In our model helicopter a plastic main gear drives the rotor shaft through a one-way clutch, so that the rotor can run on when the motor stops. Design the piece that joins gear and clutch.

The clutch is a drawn-cup roller type, 8 mm inside, 12 mm outside and 12 mm long, pressed in. It reaches its 3.15 N m rating only in a housing whose bore is at most 0.6 of its outside diameter. It carries no side load, so a plain bush 2 mm long and 12 mm across goes in at each end of it.

Take the upper face of the flange under this part as zero. The underside of the gear's 3 mm web lies at 10.7 mm, and a pulley hub begins at 16.5 mm. The web is solid out to 16 mm radius; its bore and holes for M2 screws will be cut to suit.

Torque reaches 2.7 N m at 3,000 rpm. The yearly need is 2,000.

The clutch's rating fixes the first size: a 12 mm cup needs a body of at least 12 / 0.6 = 20 mm, so the hub is 20 mm across with a 4 mm wall. The bore is 11.97 mm, a press fit for cup and bushes.

Clutch and bushes add up to 12 + 2 + 2 = 16 mm, which is the hub's length. That leaves 0.5 mm of running play between the flange and the pulley.

The gear centres on the 20 mm body and rests on a flange 30 mm across and 3 mm thick, inside the web's 32 mm solid middle. Four M2 threads go through the flange on a 12.5 mm radius. Each screw sees 2.7 / 0.0125 / 4 = 54 N sideways, which an M2 screw carries easily.

Everything but the threads is round about one axis, so it is turned from 6061-T6 and then tapped. The anodising is masked where the fits matter.

The model, in OpenSCAD:

```openscad
// Gear hub. z = 0 is its underside, drawn 0.2 mm above the upper face of the flange under it, which is the brief's zero.

$fn = 96;
eps = 0.1;

CLUTCH_PRESS = 0.03;
LEAD_IN = 0.3;
GEAR_Z = 103.5;
GEAR_WEB = 3;
// the clutch's rating needs a bore of at most 0.6 of the hub
GEAR_HUB_D = 20;
GEAR_FLANGE_D = 30;
GEAR_FLANGE_T = 3;
GEAR_SCREW_D = 2;
GEAR_SCREW_R = 12.5;
GEAR_SCREWS = 4;
CLUTCH = [8, 12, 12];
HUB_BUSH_L = 2;
GEAR_HUB_Z = 91.5;
GEAR_HUB_L = CLUTCH[2] + 2 * HUB_BUSH_L;
GEAR_HUB_BORE = CLUTCH[1] - CLUTCH_PRESS;
GEAR_SEAT = GEAR_Z - GEAR_WEB / 2 - GEAR_HUB_Z;
GEAR_HUB_PROFILE = [
    [GEAR_HUB_BORE / 2, 0],
    [GEAR_HUB_D / 2 - LEAD_IN, 0],
    [GEAR_HUB_D / 2, LEAD_IN],
    [GEAR_HUB_D / 2, GEAR_SEAT - GEAR_FLANGE_T],
    [GEAR_FLANGE_D / 2, GEAR_SEAT - GEAR_FLANGE_T],
    [GEAR_FLANGE_D / 2, GEAR_SEAT],
    [GEAR_HUB_D / 2, GEAR_SEAT],
    [GEAR_HUB_D / 2, GEAR_HUB_L - LEAD_IN],
    [GEAR_HUB_D / 2 - LEAD_IN, GEAR_HUB_L],
    [GEAR_HUB_BORE / 2 + LEAD_IN, GEAR_HUB_L],
    [GEAR_HUB_BORE / 2, GEAR_HUB_L - LEAD_IN]
];

// Tapped holes through the flange
module gear_hub_taps() {
    for (k = [0 : GEAR_SCREWS - 1])
        rotate([0, 0, 360 * k / GEAR_SCREWS])
            translate([GEAR_SCREW_R, 0, GEAR_SEAT - GEAR_FLANGE_T - eps])
                cylinder(d = GEAR_SCREW_D, h = GEAR_FLANGE_T + 2 * eps);
}

// Holds the one-way clutch
module hub() {
    difference() {
        rotate_extrude() polygon(GEAR_HUB_PROFILE);
        gear_hub_taps();
    }
}

hub();
```
